An ultrasonic stack hangs from a horizontal platform, which is fixed to the front of an upright carriage. Two braces, one on each side, have to keep the platform from nodding. The same part should serve both sides.

Datum: the line where the platform's top meets the carriage, and its middle. The carriage plate is 80 mm wide and rises 85 mm above the platform. The platform is 15 mm thick and at least 80 mm wide. The stack weighs up to 5.8 kg, with its axis 143 mm ahead of the carriage. Its round case, 63.5 mm in diameter, stands up through the platform and must not be touched.

On the right side a cable chain's anchor is held by two M4 screws that pass sideways through the brace, 70 mm ahead of the carriage and 9 and 27 mm above the platform. Forty a year.

57 N at 143 mm is 8.1 N m, about 4 N m for each brace. That is little stress; what counts is stiffness, so I want a full-height triangle with square, flat edges.

Each brace is milled from 8 mm 6061 plate, 118 mm long and 85 mm high. The height uses all of the carriage. The sloping edge drops to 12 mm at the front, which saves weight on the lift.

The braces stand 32 mm from the middle. The inner front corner is then 28 mm beside and 25 mm behind the stack's axis, or 37.5 mm away, which leaves 5.8 mm to the case.

Screws come through carriage and platform into the edges: two M4 in each, 40 mm apart behind and 60 mm apart below. The 8 mm thickness leaves 2 mm of metal beside each thread. The anchor's two holes are drilled in every brace, so that one part fits left and right.

The part in FreeCAD (millimetres):

```python
"""Gusset. Origin: its rear bottom corner."""

import FreeCAD as App
import Part
from FreeCAD import Vector

X, Y, Z = Vector(1, 0, 0), Vector(0, 1, 0), Vector(0, 0, 1)
PITCH = {2.5: 0.45, 3: 0.5, 4: 0.7, 5: 0.8, 6: 1, 8: 1.25, 10: 1, 12: 1, 12.5: 1.27, 12.7: 1.27, 16: 1}
CORE = {3: 2.5, 4: 3.3, 5: 4.2, 6: 5, 8: 6.8, 10: 9, 12: 11, 12.5: 11.4, 12.7: 11.5}
CLEAR = {3: 3.4, 4: 4.5, 5: 5.5, 6: 6.6, 8: 9}
BAR = 40
WALL_POST_Y = 480
WALL_Y = WALL_POST_Y + BAR
GUIDE_H = 16
PLATE_T = 10  # the carriage, and the saddle: the plate behind it, on which it slides
SADDLE_Y = WALL_Y - GUIDE_H - PLATE_T
CARRIAGE_Y = SADDLE_Y - GUIDE_H - PLATE_T
PLATFORM_Z = 1392
PLATFORM_T = 15
GUSSET_T = 8
GUSSET_L = 118
GUSSET_H = 85
GUSSET_TIP = 12
GUSSET_BACK_SCREWS, GUSSET_FOOT_SCREWS = (25, 65), (30, 90)
CHAIN_H = 10
CHAIN_R = 38
LINK_T = 2.5
CHAIN_LIFT = LINK_T + CHAIN_H / 2  # from a bracket's seat to the chain's middle
CHAIN_SPAN = 2 * (CHAIN_R + CHAIN_LIFT)  # between the seats of a chain's two brackets
ANCHOR_T = 10
ANCHOR_SCREWS = (6, 24)
Z_CHAIN_MOVING = 1410
GUSSET_ANCHOR = [(SADDLE_Y - CHAIN_SPAN - ANCHOR_T / 2 - CARRIAGE_Y, Z_CHAIN_MOVING + along - PLATFORM_Z - PLATFORM_T) for along in ANCHOR_SCREWS]


def drilled(shape, d, spots, way, depth):
    return shape.cut([Part.makeCylinder(d / 2, depth, Vector(*spot), way) for spot in spots])


def tapped(shape, m, spots, way, depth):
    """A blind thread has its tap drill three pitches deeper."""
    shape = drilled(shape, m, spots, way, depth)
    return drilled(shape, CORE[m], spots, way, depth + 3 * PITCH[m])


def outline(points, x):
    corners = [Vector(x, y, z) for y, z in points]
    return Part.Face(Part.makePolygon(corners + corners[:1]))


gusset = outline([(0, 0), (0, GUSSET_H), (-GUSSET_TIP, GUSSET_H), (-GUSSET_L, GUSSET_TIP), (-GUSSET_L, 0)], -GUSSET_T / 2).extrude(X * GUSSET_T)
gusset = tapped(gusset, 4, [(0, 0, z) for z in GUSSET_BACK_SCREWS], Y * -1, 8.5)
gusset = tapped(gusset, 4, [(0, -y, 0) for y in GUSSET_FOOT_SCREWS], Z, 8.5)
gusset = drilled(gusset, CLEAR[4], [(-GUSSET_T / 2, y, z) for y, z in GUSSET_ANCHOR], X, GUSSET_T)

result = gusset
Part.show(result)
```
